Design the housing that stands over an upward-looking camera lens and carries the mirror unit and an outer clear tube. Heights are from the platform's top, radii from the lens axis.

- Platform: M4 clearance holes on an 86 mm circle at 0°, 90°, 180°, 270°; 4.03 mm holes for 4 mm pins at 45° and 225°. Screw heads at 45° and its quarter turns limit the foot to 98 mm across.
- Lens: 30 mm across, up to 28.5 mm. Its ring-locking screws point to 135°, at 7.5 and 18.7 mm, out to 20 mm radius. Fingers must reach them with the mirror fitted.
- Outer tube: 90 mm outside, 86 inside, foot at 30 mm; bonded.
- Mirror unit: foot 50 mm across at 45 mm, pilot 35.9 x 3 mm, three M3 threads on a 43 mm circle.

Sideways load 20 N; six a year.

The tube, the mirror unit and the lens share one axis, so the housing is turned from an aluminium slug. It is 96 mm across at the foot, 2 mm less than the screw heads allow.

The lower bore is 76 mm, which leaves 23 mm round the lens for fingertips and a 10 mm wall for the M4 threads. Two 4 mm pins, pressed into the foot, fix the position; the screws only clamp.

A window 46 mm wide and 26 mm high is milled at 135°. It uncovers both locking screws, so focus can be set with the mirror in place. Its edges stay 5 mm from the nearest threads.

At 30 mm a shoulder takes the outer tube, round an 85.4 mm spigot that leaves 0.3 mm for glue. The top is 5 mm thick, with a 36 mm bore for the mirror unit's pilot and holes for three screws from inside.

CAD program (FreeCAD, mm):

```python
"""Camera housing."""

import math
import FreeCAD as App
import Part
from FreeCAD import Vector

PITCH = {2: 0.4, 3: 0.5, 4: 0.7, 5: 0.8, 6: 1, 8: 1.25, 10: 1.5}
TAP_DRILL = {2: 1.6, 3: 2.5, 4: 3.3, 5: 4.2, 6: 5, 8: 6.8, 10: 8.5}
CLEAR = {2: 2.4, 3: 3.4, 4: 4.5, 5: 5.5, 6: 6.6, 8: 9}
EDGE = 0.5  # lead-in and edge break of machined pieces
DOWEL_D = 4
DOWEL_SEAT = 3.98
DOWEL_HOLE = 6
HOUSING_D, HOUSING_H, HOUSING_TOP_D, HOUSING_TOP, HOUSING_CIRCLE = 96, 30, 78, 45, 86
HOUSING_BORE, HOUSING_BORE_L, HOUSING_ROOM, HOUSING_ROOM_L = 76, 24, 68, 40
WINDOW_W, WINDOW_H, WINDOW_ANGLE = 46, 26, 135  # fingers reach the lens's rings here with the mirror in place
SPIGOT_L, GLUE_GAP = 4, 0.6
OUTER_TUBE_D = 90
TUBE_WALL = 2
SHADE_PILOT = 36
SHADE_CIRCLE = 43
UP = Vector(0, 0, 1)
DOWN = Vector(0, 0, -1)


def sin(angle):
    return math.sin(math.radians(angle))


def cos(angle):
    return math.cos(math.radians(angle))


def ring(diameter, count, start=0, z=0):
    return [Vector(diameter / 2 * cos(start + 360 * k / count), diameter / 2 * sin(start + 360 * k / count), z) for k in range(count)]


def drilled(diameter, depth, places, way):
    return [Part.makeCylinder(diameter / 2, depth, p, way) for p in places]


def tapped(thread, depth, places, way):
    """Blind threads, with the tap drill three pitches deeper."""
    return drilled(thread, depth, places, way) + drilled(TAP_DRILL[thread], depth + 3 * PITCH[thread], places, way)


HOUSING_DOWELS = ring(HOUSING_CIRCLE, 2, WINDOW_ANGLE - 90)

spigot = OUTER_TUBE_D - 2 * TUBE_WALL - GLUE_GAP
spigot_top = HOUSING_H + SPIGOT_L

# half section, as (radius, z), with the edge breaks drawn in
section = [
    (HOUSING_BORE / 2 + EDGE, 0),
    (HOUSING_D / 2 - EDGE, 0),
    (HOUSING_D / 2, EDGE),
    (HOUSING_D / 2, HOUSING_H - EDGE),
    (HOUSING_D / 2 - EDGE, HOUSING_H),
    (spigot / 2, HOUSING_H),
    (spigot / 2, spigot_top - EDGE),
    (spigot / 2 - EDGE, spigot_top),
    (HOUSING_TOP_D / 2, spigot_top),
    (HOUSING_TOP_D / 2, HOUSING_TOP - EDGE),
    (HOUSING_TOP_D / 2 - EDGE, HOUSING_TOP),
    (SHADE_PILOT / 2, HOUSING_TOP),
    (SHADE_PILOT / 2, HOUSING_ROOM_L),
    (HOUSING_ROOM / 2, HOUSING_ROOM_L),
    (HOUSING_ROOM / 2, HOUSING_BORE_L),
    (HOUSING_BORE / 2, HOUSING_BORE_L),
    (HOUSING_BORE / 2, EDGE),
]
points = [Vector(r, 0, z) for r, z in section]
housing = Part.Face(Part.makePolygon(points + points[:1])).revolve(Vector(0, 0, 0), UP, 360)

holes = tapped(4, 9, ring(HOUSING_CIRCLE, 4), UP)
holes += drilled(CLEAR[3], HOUSING_TOP - HOUSING_ROOM_L, ring(SHADE_CIRCLE, 3, z=HOUSING_TOP), DOWN)
holes += drilled(DOWEL_SEAT, DOWEL_HOLE, HOUSING_DOWELS, UP)
holes += drilled(DOWEL_D - 0.2, DOWEL_HOLE + 1, HOUSING_DOWELS, UP)
housing = housing.cut(holes)

window = Part.makeBox(HOUSING_D, WINDOW_W, WINDOW_H, Vector(0, -WINDOW_W / 2, 0))
window.rotate(Vector(0, 0, 0), UP, WINDOW_ANGLE)
housing = housing.cut(window)

result = housing.removeSplitter()
Part.show(result)
```
